Water at 2,800 bar reaches six cleaning jets through this arm, one of two on a rotor that turns at about 2,000 rpm. Radii count from the rotor's axis. The hub's face is at 23 mm, with a central water hole, a double-cone sealing ring that holds the arm 2 mm off and seats in a 60 degree cone of 11 mm mouth, four M8 threads 9 mm above and below and 24.5 mm to each side, and a 5 mm pin midway between two of them. The hub turns this whole pattern by 4 degrees, to lean the jets. The nozzles have M6 x 0.75 threads, seat 8 mm deep and stand at radii 58 to 158 in 20 mm steps, all facing the wall. A round shroud encloses everything at 190 mm. Each arm passes 22.5 l/min and is pressurised afresh at every start. Eighty arms are made a year.

Fatigue from repeated starts governs. The arm is milled from flat bar in 15-5PH stainless (listed as 420), aged to 35 HRC, with a 24 x 32 mm section round a 7 mm bore. Beside the bore the wall is 8.5 mm, where the pressure makes about 330 MPa of hoop stress at the bore. Water moves at under 10 m/s in the bore, so little pressure is lost.

Edges where cross holes enter are worse. They are drilled 2.4 mm off the bore's centre, which raises the stress less, then rounded and overstrained once so that they start in compression.

A flange 62 mm wide and 16 mm thick takes the four screws. The pin hole on one side lets the arm go on only one way.

The bore is drilled from both ends, so the tip has an M12 x 1.5 port for a cone plug and a small weep hole that vents its thread. The tip ends at 184 mm, 6 mm inside the shroud.

CAD program (CadQuery, mm):

```python
"""Spray arm. z is the radius from the rotor's axis; the nozzles stand on the face at -x."""

import cadquery as cq

CLEARANCE = {3: 3.2, 4: 4.5, 5: 5.5, 6: 6.6, 8: 9, 10: 11, 16: 17.5}  # ISO 273 medium, but fine for M3
FINE = 1.5  # pitch of glands and pressure fittings
WATER_D = 7
WEEP_D = 2.5
SEAT_ANGLE = 60
SEAT_D = 11
LENS_T = 2
BAR_HUB_SIZE = (46, 66, 48)
ARM_W, ARM_H, ARM_TIP, ARM_FLANGE_W, ARM_FLANGE_T, ARM_BLEND, ARM_SCREWS = 24, 32, 184, 62, 16, 5.5, (18, 49)
HUB_FACE = BAR_HUB_SIZE[0] / 2
ARM_ROOT = HUB_FACE + LENS_T  # the flange stands off the hub: its screws load only the lens ring, and a leak shows in the gap
ARM_PIN_D = 5
NOZZLE_R = range(58, 159, 20)
NOZZLE_D, NOZZLE_PITCH, NOZZLE_DEPTH, NOZZLE_BORE = 6, 0.75, 8, 2
NOZZLE_OFFSET = 2.4  # a cross hole that meets the bore off its centre raises the stress less
PLUG_D = 12
PLUG_THREAD = 12.5
PLUG_DEPTH = 15
PLUG_SEAT_D = 9.5


def tap_drill(size, pitch):
    return round(size - pitch + 0.01, 1)


ARM_PIN = (0, ARM_SCREWS[1] / 2)  # between two screws: it sets the lean, and an arm goes on one way only
ARM_LENGTH = ARM_TIP - ARM_ROOT
FLANGE_TOP = ARM_ROOT + ARM_FLANGE_T
NOZZLES = [(r, NOZZLE_OFFSET) for r in NOZZLE_R]

root = cq.Workplane("XY", origin=(0, 0, ARM_ROOT))
flange_top = cq.Workplane("XY", origin=(0, 0, FLANGE_TOP))
tip = cq.Workplane("XY", origin=(0, 0, ARM_TIP))
plug_seat = cq.Workplane("XY", origin=(0, 0, ARM_TIP - PLUG_DEPTH))
root_face = cq.Workplane("YX", origin=(0, 0, ARM_ROOT))  # looks down
nozzle_face = cq.Workplane("ZY", origin=(-ARM_H / 2, 0, 0))  # looks to -x

# The bar and its flange, blended where they meet
arm = (
    root.rect(ARM_H, ARM_W)
    .extrude(ARM_LENGTH)
    .union(root.rect(ARM_H, ARM_FLANGE_W).extrude(ARM_FLANGE_T))
    .edges("|X")
    .edges(cq.selectors.BoxSelector((-1, -ARM_W / 2 - 1, FLANGE_TOP - 1), (1, ARM_W / 2 + 1, FLANGE_TOP + 1)))
    .fillet(ARM_BLEND)
)

# Flange: screws and pin
arm = (
    arm.copyWorkplane(flange_top)
    .rarray(*ARM_SCREWS, 2, 2)
    .hole(CLEARANCE[8], ARM_FLANGE_T)
    .pushPoints([ARM_PIN])
    .hole(ARM_PIN_D + 0.1, ARM_FLANGE_T)
)

# An M12 x 1.5 port down from the tip, with the water's bore under its cone seat; threads are plain, at the major diameter
arm = (
    arm.copyWorkplane(tip)
    .pushPoints([(0, 0)])
    .cboreHole(tap_drill(PLUG_D, FINE), PLUG_D, PLUG_THREAD, PLUG_DEPTH)
    .copyWorkplane(plug_seat)
    .pushPoints([(0, 0)])
    .cskHole(WATER_D, PLUG_SEAT_D, SEAT_ANGLE)
    .copyWorkplane(root_face)
    .pushPoints([(0, 0)])
    .cskHole(WATER_D, SEAT_D, SEAT_ANGLE, ARM_LENGTH / 2)
)

# Nozzles, and the weep hole of the plug
arm = (
    arm.copyWorkplane(nozzle_face)
    .pushPoints(NOZZLES)
    .cboreHole(tap_drill(NOZZLE_D, NOZZLE_PITCH), NOZZLE_D, NOZZLE_D + 0.3, NOZZLE_DEPTH)
    .pushPoints(NOZZLES)
    .hole(NOZZLE_BORE, ARM_H / 2)
    .pushPoints([(ARM_TIP - PLUG_DEPTH + 1.5, 0)])
    .hole(WEEP_D, (ARM_H - PLUG_SEAT_D) / 2)
)

result = arm
```
